A tube carrying a swinging needle is bolted to the front of a hollow sheet-steel column. Design the piece inside the column that its screws pull against.

Datum is the tube's axis, seen from the front. The tube's 38 mm spigot passes through. Four M8 screws sit on a 66 mm circle at 45°, and reach 7.8 mm past the column's 3 mm front sheet. That sheet has oversize holes: the tube is shifted up to 2 mm any way when the needle is set, and your piece goes with it.

Behind the sheet there is 11.6 mm of depth before a rocker, which sweeps 59 mm from the axis. Shims set the needle forward or back, and move the rocker with it by up to 2 mm either way. A cable clip with an M4 screw sits at 43 right, 52 down, outside that sweep. Free area: 47 left, 69 right, 68 up.

Load: 40 N m tipping the tube downward, from a snapping cord and the weight on the tube. Indoors, with some damp. 300 a year.

The front sheet alone would give an M8 screw 2.4 turns of thread. A 7.94 mm plate of S235 takes all 7.8 mm of screw, about six turns, and leaves 3.7 mm to the rocker at the middle setting, and 1.7 mm with the needle set fully forward. A 9.53 mm plate would leave only 0.1 mm there, less than rolled plate varies in thickness, so the rocker could rub on it. The screw ends come about level with the back of the plate; behind a thinly rolled one they stand out a few tenths, still 1.8 mm from the rocker at its nearest.

With 40 N m on two pairs of screws 46.7 mm apart, each upper screw pulls about 430 N, which is little for M8.

The threads are in the plate itself, so there are no loose nuts to hold inside the column, and the plate follows the tube when it is shifted. The spigot has 0.2 mm of play all round in a 38.4 mm hole.

The outline is 102 × 125 mm with 8 mm corners, laser cut, then tapped and zinc plated. It reaches further right and down than the screws need, to carry the cable clip's thread beyond the rocker's sweep.

The model, in OpenSCAD:

```openscad
// Backing plate.

$fn = 96;

function polar(radius, angle) = [radius * cos(angle), radius * sin(angle)];

T8 = 7.94;  // leaves 1.7 to the rocker at its nearest
NEEDLE = [-43, 440];
TUBE_SPIGOT_D = 38;
FLANGE_BOLTS = [for (k = [0:3]) polar(33, 45 + 90 * k)];
COLUMN_CLIP = [0, 388];
MIDDLE = [[0, 0]];
eps = 0.01;

module oblong(x0, x1, y0, y1, r) {
    translate([x0 + r, y0 + r])
        offset(r)
            square([x1 - x0 - 2 * r, y1 - y0 - 2 * r]);
}

// A hole right through, from z0 to z1, at each of the places.
module bore(d, z0, z1, places = MIDDLE) {
    for (p = places)
        translate([p.x, p.y, z0 - eps])
            cylinder(d = d, h = z1 - z0 + 2 * eps);
}

difference() {
    linear_extrude(T8)
        oblong(-42, 60, -70, 55, 8);
    bore(TUBE_SPIGOT_D + 0.4, 0, T8);
    bore(8, 0, T8, FLANGE_BOLTS);
    bore(4, 0, T8, [COLUMN_CLIP - NEEDLE]);
}
```
